Design the inner length of a hexacopter's left arm, which joins the hub to a folding hinge and also carries the satellite antenna; measured from its inner end, it sits in a 40 mm bore up to 81 mm, pinned by two upright 6 mm sleeves at 26 and 52 mm. The hinge's 40.1 mm sleeve covers it from 226 mm to a shoulder at 282 mm, with M4 screws at 239 and 270 mm on top and on both sides, each pair threaded into a tapped bar inside the arm, and the antenna's saddle sits on top, with 3 mm rivets at 118 and 129 mm and an 8 mm spigot at 149 mm whose leads go inside, beside the arm's power leads. A rotor 846 mm out lifts with up to 250 N, it rains, a bent one must be replaceable, and 500 are needed a year.

Hub, hinge and saddle all fit a 40 mm round, and leads must pass inside, so this is a plain tube: 7075-T6, 1.5 mm wall, sawn to 282 mm, drilled in a jig and anodised against the wet.

The worst section is at the outer sleeve. The moment there is at most 250 N x 0.794 m = 199 N m, and two 6.1 mm holes lie in the most stressed fibres. The section that is left bears 148 MPa, which leaves room for the peaks at the holes' edges.

The sleeves pass right through, so their holes go through both walls. The hinge's 4.5 mm screw holes, the 3.1 mm rivet holes and the 8 mm antenna hole each pierce one wall only. That keeps the underside whole along the antenna's seat.

CAD program (CadQuery, mm):

```python
"""Mast stub."""

import cadquery as cq

FOLD_R = 380
TUBE_D = 40
M4_CLEAR = 4.5
STUB_START = 84
STUB_BOLT_R = [110, 136]
CRUSH_HOLE = 6.1
STUB_WALL, STUB_END = 1.5, -14
PAD_R = 24.5
SLEEVE_SCREW_X = [-57, -26]
SLEEVE_SCREW_TURNS = [-90, 0, 90]
RIVET_HOLE = 3.1
MAST_R = 233
SADDLE_RIVET_R = [202, 213]
MAST_BORE = 8


def stub_screws():
    """Seats of the six screws that clamp the hinge on the stub; x counts from the hinge's pivot, 296 mm from the stub's inner end, and z points outward."""
    return [
        cq.Location((0, 0, 0), (1, 0, 0), turn) * cq.Location((x, 0, PAD_R))
        for x in SLEEVE_SCREW_X
        for turn in SLEEVE_SCREW_TURNS
    ]


mast = True

stub = (
    cq.Workplane("YZ")
    .circle(TUBE_D / 2)
    .circle(TUBE_D / 2 - STUB_WALL)
    .extrude(FOLD_R + STUB_END - STUB_START)
)
stub = stub.cut(
    cq.Workplane("XY")
    .pushPoints([(r - STUB_START, 0) for r in STUB_BOLT_R])
    .circle(CRUSH_HOLE / 2)
    .extrude(TUBE_D, both=True)
)
for seat in stub_screws():
    plane = cq.Plane(cq.Location((FOLD_R - STUB_START, 0, 0)) * seat)
    stub = stub.cut(cq.Workplane(plane).circle(M4_CLEAR / 2).extrude(-10))
if mast:
    stub = stub.cut(
        cq.Workplane("XY")
        .pushPoints([(r - STUB_START, 0) for r in SADDLE_RIVET_R])
        .circle(RIVET_HOLE / 2)
        .extrude(TUBE_D)
    )
    stub = stub.cut(
        cq.Workplane("XY")
        .center(MAST_R - STUB_START, 0)
        .circle(MAST_BORE / 2)
        .extrude(TUBE_D)
    )

result = stub
```
